Background: a hydraulic cylinder slides a heavy shaft to and fro along its length. This part takes the force from the rod's fork into a saddle plate on the shaft.

- The pin is 30 mm, its axis 52 mm above the saddle. The saddle is 240 mm long and 116 mm wide.
- The fork's slot is 26 mm wide and ends 55 mm from the pin. Behind it the fork is solid, 25 mm up and down from the rod's axis.
- Force along the shaft: 68 kN pulling, and up to 90 kN pushing if the slide jams.
- The shift is used many times a day, always in both directions.
- Grease and oil are present.
- Number needed: 12 a year.

The force acts 52 mm above the weld and tries to tip the lug, so the foot is long: 200 mm on the 240 mm saddle. Its toes are too low to bear fully out to their ends, so only what lies within 45° of the narrow part above is counted: 80 + 2 × 22 = 124 mm. At 90 kN the foot sees 90,000 × 52 / (25 × 124² / 6) = 73 MPa.

The force turns round at every shift. At 68 kN each way the stress at the foot swings by 2 × 73 × 68 / 90 = 110 MPa. A weld right through the 25 mm takes that over 200,000 times; plain fillet welds would crack from the root much sooner.

The 25 mm thickness fills the fork's slot with 0.5 mm to spare on each side. Rolled plate may come more than 1 mm too thick, so it is measured first, and milled down if it is over 25.5 mm. Above the foot the lug narrows to about 80 mm. There, 30 mm below the pin, bending gives 90,000 × 30 / (25 × 80² / 6) = 101 MPa, which S355 carries. A 15 mm radius eases the change of width.

The toes are low and slope down to 8 mm at their ends, so the solid part of the fork passes over them with about 8 mm to spare.

It is laser-cut and welded on. Before welding, the middle 150 mm of the foot is bevelled from both sides, so that the weld goes right through; fillet welds close the ends. The pin's hole is cut at 28 mm, not at the model's finished 30 mm, and is bored and reamed after welding.

The model, in build123d:

```python
"""Shift lug. About the pin of the shift cylinder's rod."""

import math
from build123d import *

WALL = 25
SHAFT_FLATS = 116
SHIFT_V = 130
SHIFT_LUG_FOOT = 200
SADDLE = (240, 20)  # under the shift lug, welded along the shaft's corners: it leads the push into the side walls
EYE_R = {20: 20, 30: 36}


def rounded(corners):
    """The face inside corners (x, y) or (x, y, radius)."""
    points, legs = [Vector(c[0], c[1]) for c in corners], []
    for k, corner in enumerate(corners):
        here = points[k]
        if len(corner) < 3:
            legs.append([here])
            continue
        back, on = (points[k - 1] - here).normalized(), (points[(k + 1) % len(points)] - here).normalized()
        half = math.acos(back.dot(on)) / 2
        cut = corner[2] / math.tan(half)
        legs.append([here + back * cut, here + (back + on).normalized() * (corner[2] / math.sin(half) - corner[2]), here + on * cut])
    edges = []
    for leg, following in zip(legs, legs[1:] + legs[:1]):
        if len(leg) == 3:
            edges.append(Edge.make_three_point_arc(*leg))
        if (following[0] - leg[-1]).length > 1e-6:
            edges.append(Edge.make_line(leg[-1], following[0]))
    face = Face(Wire(edges))
    return face if face.normal_at().Z > 0 else -face


def outline(*corners, mode=Mode.ADD):
    add(rounded(corners), mode=mode)


def holes(d, *centres):
    with Locations(*centres):
        Circle(d / 2, mode=Mode.SUBTRACT)


def plate_of(t):
    extrude(amount=t / 2, both=True)


low, r, half = SHAFT_FLATS / 2 + SADDLE[1] - SHIFT_V, EYE_R[30], SHIFT_LUG_FOOT / 2
with BuildPart() as plate:
    with BuildSketch():
        outline((-half, low), (half, low), (half, low + 8), (r + 4, low + 22, 15), (r, r, r - 2), (-r, r, r - 2), (-r - 4, low + 22, 15), (-half, low + 8))
        holes(30, (0, 0))
    plate_of(WALL)

result = plate.part
```
